- Turns a live lead screw from an earthed motor. Datum: tip of the screw's shaft, z = 0, with the motor above.
- Screw's shaft: 6.32 mm in diameter, free down to z = -16. Two flats at 90° to each other, 10 mm long, measure 6.0 mm from flat to far side.
- Motor's shaft: 4.99 mm in diameter, tip at z = 10, motor's pilot at z = 28. One flat, 15 mm long, measures 4.5 mm to the far side.
- 13 kV peak between the shafts: at least 4 mm of solid insulation and 35 mm along any surface.
- 0.26 N m when the motor stalls.
- The shafts' spacing varies by up to 1.5 mm either way, and no thrust may reach the motor.
- Air, up to about 110 °C; 2,000 a year.

Clamp screws would put metal into the insulating surface, so the torque goes through flats in the bores. PEEK insulates and keeps over half its strength at 110 °C. The piece is turned from rod, 16 × 32 mm, and the flats are broached.

Each bore is 12 mm deep with 1 mm more for chips, which leaves a 6 mm web. The surface path is 32 mm along the outside plus 4.8 and 5.5 mm across the ends, about 42 mm.

Round mouths, 2.5 and 5 mm deep, shorten the broached profiles. The motor's end is bonded. The screw's end slides, with 1.5 mm left beyond the shaft's tip. The motor's single flat is loaded hardest: 260 N mm on a lever of about 1 mm is 260 N, or roughly 55 MPa at its edge, before the bond takes its share.

The model, in OpenSCAD:

```openscad
// Coupling. z = 0 is its lower end, 10.5 mm below the tip of the screw's shaft.

$fn = 96;

FIT = 0.03;  // play at the flats, added to the bore: half at each of the screw's two, all at the motor's one
SHAFT_D = 6.35;
OVER_FLAT = 6;
COUPLING_D = 16;
COUPLING_L = 32;
COUPLING_EDGE = 0.5;
LOWER_MOUTH = 2.5;
LOWER_BORE_H = 12;
LOWER_PILOT = 5.6;
UPPER_BORE = 5.03;
UPPER_MOUTH = 5;
UPPER_BORE_H = 12;
UPPER_PILOT = 4;
CHIP_ROOM = 1;
MOTOR_SHAFT_D = 5;
MOTOR_OVER_FLAT = 4.5;
eps = 0.01;

// A round step or bore on the piece's axis.
module barrel(d, z0, z1) {
    translate([0, 0, z0])
        cylinder(d = d, h = z1 - z0);
}

// The sections of the coupling's bores: two flats for the screw's shaft, one for the motor's.
module lower() {
    difference() {
        circle(d = SHAFT_D);
        for (a = [0, 90])
            rotate(a)
                translate([OVER_FLAT + FIT / 2, 0])
                    square(SHAFT_D, center = true);
    }
}

module upper() {
    difference() {
        circle(d = UPPER_BORE);
        translate([MOTOR_OVER_FLAT + FIT, 0])
            square(MOTOR_SHAFT_D, center = true);
    }
}

module body() {
    r = COUPLING_D / 2;
    rotate_extrude()
        polygon([
            [0, 0],
            [r - COUPLING_EDGE, 0],
            [r, COUPLING_EDGE],
            [r, COUPLING_L - COUPLING_EDGE],
            [r - COUPLING_EDGE, COUPLING_L],
            [0, COUPLING_L]
        ]);
}

module coupling() {
    difference() {
        body();
        barrel(SHAFT_D, -eps, LOWER_MOUTH);
        translate([0, 0, -eps])
            linear_extrude(LOWER_BORE_H + eps)
                lower();
        barrel(LOWER_PILOT, -eps, LOWER_BORE_H + CHIP_ROOM);
        barrel(UPPER_BORE, COUPLING_L - UPPER_MOUTH, COUPLING_L + eps);
        translate([0, 0, COUPLING_L - UPPER_BORE_H])
            linear_extrude(UPPER_BORE_H + eps)
                upper();
        barrel(UPPER_PILOT, COUPLING_L - UPPER_BORE_H - CHIP_ROOM, COUPLING_L + eps);
    }
}

coupling();
```
